At the middle of each side of a robot's pedestal, a brace ties the column's flat face to the floor plate. The two meet at a right angle, and a fillet weld already runs along that corner. The plate reaches 100 mm out from the face and the column rises 605 mm above the plate. A crash can pull 57 kN up one side of the column, and half of that may pass through the brace. Each pedestal takes four, so 1,200 are needed a year; they are welded in place and painted with the rest.

Half of 57 kN is 28.5 kN, to be carried from the column's face into the plate. A flat triangle does this in its own plane, so it is laser-cut from 10 mm S235, which welds to both neighbours.

It stands 150 mm up the column and 85 mm out along the plate, which leaves 15 mm of plate beyond it for the weld to run round the end. The inner corner is cut off by 12 mm on each leg, so that the brace seats flat and does not ride on the existing weld. That leaves 73 mm of contact on the plate: 28,500 N / (73 × 10 mm²) ≈ 39 MPa, and 21 MPa of shear along the column's 138 mm. But the pull comes down the column's face, 48.5 mm from the middle of the plate contact. If the plate's joint had to take all of that moment, bending would add 28,500 N × 48.5 mm / (10 × 73² / 6 mm³) ≈ 156 MPa at its inner end. The sum, 195 MPa, is still below the 235 MPa at which S235 yields.

The two outer tips end in 15 mm flats. A sharp point would melt away under the arc just where the weld should finish.

The part in build123d (millimetres):

```python
"""Pedestal gusset, drawn lying flat: from the corner of column and plate, x runs out along the plate and y up the column."""

from build123d import *

GUSSET_W, GUSSET_H, GUSSET_T = 85, 150, 10

with BuildPart() as gusset:
    with BuildSketch():
        Polygon((12, 0), (GUSSET_W, 0), (GUSSET_W, 15), (15, GUSSET_H), (0, GUSSET_H), (0, 12), align=None)
    extrude(amount=GUSSET_T)

result = gusset.part
```
